Half a million of these gears a year go into the wheel and brush gearboxes of a robot vacuum cleaner, where each passes the drive from one stage to the next. Each turns on a fixed 2 mm steel pin between two case faces 7.3 mm apart; a 12-tooth pinion of module 0.6, 20° and +0.35 profile shift drives it at 13.8 mm between axes, and in the hardest place it drives a 38-tooth gear with -0.35 shift at 15 mm. Measured from the motor-side face, the driver's teeth end and the driven gear's begin at 3.65 mm. It passes up to 0.082 N m in the slowest stage and turns at about 2,100 rpm in the fastest, in grease.

The axes settle the tooth counts: 2 × 13.8 / 0.6 - 12 = 34 for the large ring, and 2 × 15 / 0.6 - 38 = 12 for the small one. One moulding joins both, so no joint has to carry the torque.

Acetal runs on steel and, greased, on itself with little friction. The small ring carries 0.082 / 0.0036 = 23 N. Over 3.5 mm of shared width that is 23 / (3.5 × 0.6 × 0.3) = 36 MPa, about half of what acetal bears.

Twelve teeth would be undercut at the root. A shift of +0.35 prevents that, and -0.35 on the large ring keeps the distance between axes. The rings are 3 and 4 mm wide, 7 mm in all, which leaves 0.3 mm of end play. The bore is 2.1 mm, with a chamfer at the pinion end.

CAD program (FreeCAD, mm):

```python
"""Cluster gear."""

import math
import FreeCAD as App
import Part
from FreeCAD import Vector

LEAD_IN = 0.4  # at the mouths of bores and sockets
MODULE, SHIFT, BACKLASH = 0.6, 0.35, 0.12
PINION_TEETH = 12
CLUSTER_TEETH = 34
GEAR_W = 3
CLUSTER_L = 7
GEAR_PIN_D = 2


def polar(r, degrees):
    return Vector(r * math.cos(math.radians(degrees)), r * math.sin(math.radians(degrees)), 0)


def lead_in(at, d, z, way, size=LEAD_IN):
    """The chamfer at the mouth of a bore, which runs from z upward (1) or downward (-1)."""
    return Part.makeCone(d / 2 + size, d / 2 - 0.1, size + 0.1, Vector(at[0], at[1], z), Vector(0, 0, way))


def teeth(count):
    """An involute spur gear. A pinion has a tooth toward +x, and a wheel a gap toward -x."""
    shift, pressure = SHIFT if count == PINION_TEETH else -SHIFT, math.radians(20)
    pitch_r = MODULE * count / 2
    base_r = pitch_r * math.cos(pressure)
    tip_r = pitch_r + MODULE * (1 + shift) - 0.03
    root_r = pitch_r - MODULE * (1.25 - shift)
    involute = lambda r: math.tan(math.acos(base_r / r)) - math.acos(base_r / r)
    thick = MODULE * (math.pi / 2 + 2 * shift * math.tan(pressure)) - BACKLASH / 2
    half = lambda r: math.degrees(thick / (2 * pitch_r) + involute(pitch_r) - involute(r))
    flank, edges = (base_r, (base_r + tip_r) / 2, tip_r), []
    for k in range(count):
        mid = 360 / count * k + (0 if count == PINION_TEETH else 180 + 180 / count)
        up = [polar(r, mid - half(r)) for r in flank]
        down = [polar(r, mid + half(r)) for r in reversed(flank)]
        feet = polar(root_r, mid - half(base_r)), polar(root_r, mid + half(base_r))
        edges += [
            Part.LineSegment(feet[0], up[0]).toShape(),
            Part.Arc(*up).toShape(),
            Part.LineSegment(up[-1], down[0]).toShape(),
            Part.Arc(*down).toShape(),
            Part.LineSegment(down[-1], feet[1]).toShape(),
            Part.LineSegment(feet[1], polar(root_r, mid + 360 / count - half(base_r))).toShape(),
        ]
    return Part.Face(Part.Wire(edges))


wheel = teeth(CLUSTER_TEETH).extrude(Vector(0, 0, GEAR_W))
pinion = teeth(PINION_TEETH).extrude(Vector(0, 0, CLUSTER_L - GEAR_W)).translated(Vector(0, 0, GEAR_W))
gear = wheel.fuse(pinion).removeSplitter()

bore = Part.makeCylinder((GEAR_PIN_D + 0.1) / 2, CLUSTER_L)
gear = gear.cut(bore).cut(lead_in((0, 0), GEAR_PIN_D + 0.1, CLUSTER_L, -1))

result = gear.removeSplitter()
Part.show(result)
```
